Two of the four rotors on a 35 g indoor toy turn anticlockwise, seen from above. Design that propeller. The datum is the motor's front face, on the shaft's axis.

- Shaft: 0.8 mm across, plain, ending at +5 mm. No gearing.
- Lift 8.8 g in hover at about 32,000 rpm and 13.5 g at 40,000 rpm.
- Motor torque: 0.45 mN·m in hover, 1.0 mN·m at most.
- A cap round the motor ends at +1.2 mm. Leave at least 0.7 mm above it for a puller's fork, as parents change broken propellers.
- A guard ring stands 20.57 mm from the axis. In a bump it may give by 1 mm.
- The cage overhead is at +11 mm or higher.
- The blades hit furniture and sometimes fingers.
- The maker's presses need walls of 0.7 mm or more.
- 600,000 a year.

Blades that hit things should bend and spring back, so the material is polypropylene, injection moulded in one piece with the hub.

The hub is pressed on: a 0.76 mm bore on the 0.8 mm shaft, gripping over 2.6 mm. It has to pass 1.0 mN·m at 0.4 mm radius, or 2.5 N of friction, so the bore is held between 0.72 and 0.78 mm. A step at +5 mm stops the shaft, and a 0.6 mm vent above it lets air out. The hub starts at +2 mm, 0.8 mm above the cap, for the fork.

Two blades reach 19 mm, which leaves 1.57 mm to the ring, more than it gives in a bump. Pitch falls from 22° at the root to about 8.5° at the tip, because the outer blade moves faster through the same inflow. The blades are widest, 6.6 mm, at 13 mm radius. They are 0.72 mm thick, just above what the presses fill.

CAD program (build123d, mm):

```python
"""Propeller B."""

import math
from build123d import *

PRESS = 0.04
MOTOR_SHAFT = 0.8
SHAFT_OUT = 5
MOTOR_Z = 21.4  # front face
CAP_TOP = 22.6
PROP_R, PROP_HUB, PROP_TOP, BLADE_Z = 19, 3.6, 7.6, 4.6
PROP_FOOT = CAP_TOP + 0.8 - MOTOR_Z  # a puller's fork goes between cap and hub
BLADE_ROWS = ((1, 2.6, 22), (4, 3.9, 20), (7, 5.3, 17), (10, 6.3, 14), (13, 6.6, 11.5), (16, 6.2, 9.5), (19.2, 4.9, 8.5))  # radius, width in plan, pitch angle
BLADE_CAMBER, BLADE_TIP, BLADE_EDGE, PROP_VENT, HUB_EDGE = 0.05, 2.2, 0.2, 0.6, 0.9
BLADE_T = 0.72  # the least wall that the melt fills


def tan(degrees):
    return math.tan(math.radians(degrees))


def turned(angles):
    return Locations(*[Rot(Z=a) for a in angles])


def blade_line(row, beyond, lift=0):
    """Trailing edge, middle and leading edge of a blade's mean line, carried `beyond` its edges and lifted."""
    _, width, pitch = row
    half = width / 2 + beyond
    sag = BLADE_CAMBER * width * (2 * half / width) ** 2
    crown = BLADE_Z + BLADE_CAMBER * width / 2 + lift
    return (-half, crown - sag - half * tan(pitch)), (0, crown), (half, crown - sag + half * tan(pitch))


def blade():
    """One cambered, twisted blade along +X, for anticlockwise running."""
    with BuildPart() as wing:
        for row in BLADE_ROWS:
            half_t = BLADE_T / 2 / math.cos(math.radians(row[2]))
            with BuildSketch(Plane.YZ.offset(row[0])):
                with BuildLine():
                    faces = [ThreePointArc(*blade_line(row, 0.1 * row[1], side * half_t)) for side in (1, -1)]
                    for end in (0, 1):
                        Line(faces[0] @ end, faces[1] @ end)
                make_face()
        loft()
        with BuildSketch() as plan:
            with BuildLine():
                edges = [Spline(*[(r, side * width / 2) for r, width, _ in BLADE_ROWS]) for side in (1, -1)]
                for end in (0, 1):
                    Line(edges[0] @ end, edges[1] @ end)
            make_face()
            with Locations((BLADE_ROWS[0][0] + 0.1, 0)):
                Rectangle(PROP_R - BLADE_ROWS[0][0] - 0.1, PROP_R, align=(Align.MIN, Align.CENTER), mode=Mode.INTERSECT)
            fillet(plan.vertices().group_by(Axis.X)[-1], BLADE_TIP)
        extrude(amount=PROP_TOP, mode=Mode.INTERSECT)
        fillet([e for f in wing.faces().sort_by(SortBy.AREA)[-2:] for e in f.edges() if e.center().X > PROP_HUB / 2], BLADE_EDGE)
    return wing.part


bore, vent = (MOTOR_SHAFT - PRESS) / 2, PROP_VENT / 2  # pushed on a 0.8 mm shaft, as far as the step; pulls off for changing
with BuildPart() as propeller:
    with BuildSketch(Plane.XZ) as section:
        r = PROP_HUB / 2
        Polygon((bore + 0.3, PROP_FOOT), (r - 0.1, PROP_FOOT), (r, BLADE_Z - 1.4), (r, BLADE_Z + 1.4), (r - 0.05, PROP_TOP),
                (vent, PROP_TOP), (vent, SHAFT_OUT), (bore, SHAFT_OUT - 0.1), (bore, PROP_FOOT + 0.3), align=None)
        fillet(section.vertices().group_by(Axis.Y)[-1].sort_by(Axis.X)[-1], HUB_EDGE)
    revolve(axis=Axis.Z)
    with turned((0, 180)):
        add(blade())

result = propeller.part
```
